Nine bearers lie crosswise under the floor of a heated tank and pass its weight to two girders. We make 108 a year.

Datum: middle of the bearer's top.

- The 3 mm floor sheet lies on top. It is 1930 mm wide, and the tank's long walls stand on it with their wet faces 950 mm from the middle. The bearers' pitch is 350 mm; keep the sheet below 140 MPa.
- The girders, 60 mm wide, run underneath at 550 mm to each side. Only the middle bearer is fixed to them; the others slide as the tank warms to 70 °C.
- The drain pipe is held under the middle of one end bearer.
- The bare tank is craned in by the bearers' ends.
- The tank is 1623 mm deep. A grid with up to 3000 kg of parts stands on its floor on five cross plates: three right over the third, fifth and seventh bearers, the outer two 26 mm inward of the end bearers' middles.

Brim-full water presses 15.9 kPa on the floor, 5.6 N/mm on a bearer. The loaded grid weighs 32 kN; with its load spread, up to 9.1 kN of that reaches one bearer, or 4.8 N/mm over the tank's width.

Bearer and floor sheet have to be sized together. The tube's corners are rounded to 4.5 mm, which leaves 31 mm of its top flat. That cuts the free sheet from 350 to 319 mm, and 15.9 kPa x 319² / 12 on 3 mm gives 90 MPa. The grid's outer plates press on the free sheet, 10.5 mm past the flat of the end bearers. With the load spread, each brings about 3.1 kN, or 1.7 N/mm; 1.7 N/mm x 10.5 mm adds 12 MPa, which makes 102 MPa. A compact load near one end of the grid adds more, and has still to be checked.

The bearer itself works hardest over the girders, where 400 mm of loaded tank hangs out: 10.4 N/mm x 400² / 2 = 0.83 kN m. The rear wall and what hangs on it put about 0.4 kN more on each bearer's end, which adds 0.16 kN m. A 40 x 80 x 3 mm tube on edge takes the 0.99 kN m at about 74 MPa. A compact load in the middle bends the bearer more between the girders, and has still to be checked.

At 1930 mm the bearer is as long as the floor is wide, so it also supports the sheet under both walls. Its ends stay open, and the 34 x 74 mm inside takes the lifting bars. The flat underside can slide on the girders.

Stainless 304 matches the tank it is welded to, so both grow alike when hot. The tube is sawn square, with a 6 mm hole in the underside at mid-length.

The model, in build123d:

```python
"""Floor bearer, along x. The origin is the middle of the tube, 40 mm below the middle of its top."""

from build123d import *

BEARER = (40, 80, 3)  # their open ends take the bars by which the tank is craned in
TUBE_CORNER = 1.5  # outer corner radius, in walls
VENT_HOLE = 6  # for welding gas in closed tubes; this one is open at both ends and would vent without it
TANK_W = 1900
TANK_SHEET = 3
WALL_Y = TANK_W / 2 + TANK_SHEET
FLOOR_LAND = 12  # the floor stands out for the fillet weld
CUT = Mode.SUBTRACT


def about(size, middle=0):
    return middle - size / 2, middle + size / 2


def rounds(d, start, end, at=((0, 0),), plane=Plane.XY, mode=Mode.ADD):
    """Cylinders square to a plane."""
    with BuildSketch(plane.offset(start)) as circles:
        with Locations(*at):
            Circle(d / 2)
    extrude(circles.sketch, end - start, dir=plane.z_dir, mode=mode)


def holes(d, start, end, at=((0, 0),), plane=Plane.XY):
    if at:
        rounds(d, start, end, at, plane, CUT)


def pads(size, radius, start, end, at=((0, 0),), plane=Plane.XY, mode=Mode.ADD):
    """Rectangles with round corners, square to a plane."""
    with BuildSketch(plane.offset(start)) as outline:
        with Locations(*at):
            RectangleRounded(size[0], size[1], radius)
    extrude(outline.sketch, end - start, dir=plane.z_dir, mode=mode)


def prism(points, start, end, plane=Plane.XY, mode=Mode.ADD):
    with BuildSketch(plane.offset(start)) as outline:
        Polygon(*points, align=None)
    extrude(outline.sketch, end - start, dir=plane.z_dir, mode=mode)


def tube(section, length, mitred=False):
    """Rectangular tube along x, about the origin; mitres leave its -y side the longer."""
    wide, high, wall = section
    pads((wide, high), TUBE_CORNER * wall, *about(length), plane=Plane.YZ)
    pads((wide - 2 * wall, high - 2 * wall), (TUBE_CORNER - 1) * wall, *about(length), plane=Plane.YZ, mode=CUT)
    if mitred:
        end = length / 2
        prism([(-end - 1, -wide / 2 - 1), (end + 1, -wide / 2 - 1), (end - wide - 1, wide / 2 + 1), (wide - end + 1, wide / 2 + 1)], -high, high, mode=Mode.INTERSECT)


def vent(section):
    holes(VENT_HOLE, -section[1], 0)


section = BEARER
length = 2 * (WALL_Y + FLOOR_LAND)
mitred = False

with BuildPart() as part:
    tube(section, length, mitred)
    vent(section)

result = part.part
```
